We need the larger gear of a spur pair that slows a 300 W servo by 1.5 before a hypoid pinion. It meets a hardened pinion of module 1 with 20 teeth, 14 wide, at a centre distance of 25. It sits on a 12 mm shaft with a 4 mm key and is clamped by an M10 nut. On its other side it must press on a bearing's inner ring, 17 across at the face, without touching the outer ring. Between bearing and gear room lies a fixed clamp ring, 9 long, with a bore of 23. The gear room is 34 across, and its floor lies 10 from the bearing's face. The pinion's teeth run from 11.5 to 25.5 from that face. Peak torque on your gear is 3.1 N m, and speed reaches 4,000 rpm, reversing all day in grease or oil. 180 a year.

The ratio and the centre distance give 30 teeth of module 1. Over the tips that is 32, which leaves 1 a side in the room. Peak load at the teeth is 3.1 / 0.015 = 207 N. On a face 10 wide that bends them with about 57 MPa, so wear from constant reversing decides the material: 16MnCr5, turned, hobbed and broached soft, then case-hardened, with the bore ground afterwards.

The pinion is 14 wide, so a 10 face stays in full mesh if the two sit slightly out of line. The hub's length sets our teeth from 12 to 22 off the bearing, 0.5 inside the pinion's near end and 3.5 inside its far end. The teeth are thinned by 0.04 for running play.

A hub 12 long and 21 across reaches through the clamp ring with 1 to spare all round. Its last 2 mm taper to 17, so it bears on the inner ring only. The keyway runs right through, which suits a broach.

The model, in FreeCAD:

```python
"""Drive wheel."""

import math
import FreeCAD as App
import Part
from FreeCAD import Vector

KEYS = {9: (3, 1.8, 1.4), 12: (4, 2.5, 1.8), 19: (6, 3.5, 2.8), 22: (6, 3.5, 2.8)}  # DIN 6885 by shaft: width, depth in the shaft, in the hub
LEAD_IN = 0.5
FLANK_PLAY = 0.04
DRIVE_WHEEL = (1, 30, 10, 12)  # module, teeth, width, bore
WHEEL_HUB = 21
WHEEL_HUB_L = 12


def turned(profile):
    """A body of revolution about z through corners (diameter, z)."""
    points = [Vector(d / 2, 0, z) for d, z in profile]
    face = Part.Face(Part.makePolygon(points + points[:1]))
    return face.revolve(Vector(0, 0, 0), Vector(0, 0, 1), 360)


def keyway(z, shaft, length):
    width, _, depth = KEYS[shaft]
    return Part.makeBox(shaft / 2 + depth, width, length, Vector(0, -width / 2, z))


def teeth(module, count, width):
    """Involute teeth of 20 degrees; one is centred on +x. A gear shop hones them after hardening."""
    pitch, angle = module * count / 2, math.radians(20)
    base, root, tip = pitch * math.cos(angle), pitch - 1.25 * module, pitch + module
    foot = max(base, root + 0.35 * module)

    def half(r):
        roll = math.acos(base / r)
        return (math.pi * module - 2 * FLANK_PLAY) / (4 * pitch) + math.tan(angle) - angle - math.tan(roll) + roll

    heel, step = half(foot) + 0.22 * module / root, 2 * math.pi / count
    edges = []
    for k in range(count):
        def spot(r, a):
            return Vector(r * math.cos(k * step + a), r * math.sin(k * step + a), 0)

        edges += [
            Part.LineSegment(spot(root, -heel), spot(foot, -half(foot))).toShape(),
            Part.Arc(*[spot(r, -half(r)) for r in (foot, pitch, tip)]).toShape(),
            Part.Arc(spot(tip, -half(tip)), spot(tip, 0), spot(tip, half(tip))).toShape(),
            Part.Arc(*[spot(r, half(r)) for r in (tip, pitch, foot)]).toShape(),
            Part.LineSegment(spot(foot, half(foot)), spot(root, heel)).toShape(),
            Part.LineSegment(spot(root, heel), spot(root, step - heel)).toShape(),
        ]
    return Part.Face(Part.Wire(edges)).extrude(Vector(0, 0, width))


DRIVE_WHEEL_HUB = [(17, -WHEEL_HUB_L), (WHEEL_HUB, 2 - WHEEL_HUB_L), (WHEEL_HUB, 0)]
module, count, width, bore_d = DRIVE_WHEEL
hub_l = WHEEL_HUB_L

wheel = teeth(module, count, width)
hub = turned([(0, -hub_l), *DRIVE_WHEEL_HUB, (0, 0)])
wheel = wheel.fuse(hub).removeSplitter()

# Bore with a lead-in chamfer at both ends
r = bore_d / 2
wheel = wheel.cut(Part.makeCylinder(r, width + hub_l, Vector(0, 0, -hub_l)))
wheel = wheel.cut(Part.makeCone(r, r + LEAD_IN, LEAD_IN, Vector(0, 0, width - LEAD_IN)))
wheel = wheel.cut(Part.makeCone(r + LEAD_IN, r, LEAD_IN, Vector(0, 0, -hub_l)))
wheel = wheel.cut(keyway(-hub_l, bore_d, width + hub_l))

result = wheel.removeSplitter()
Part.show(result)
```
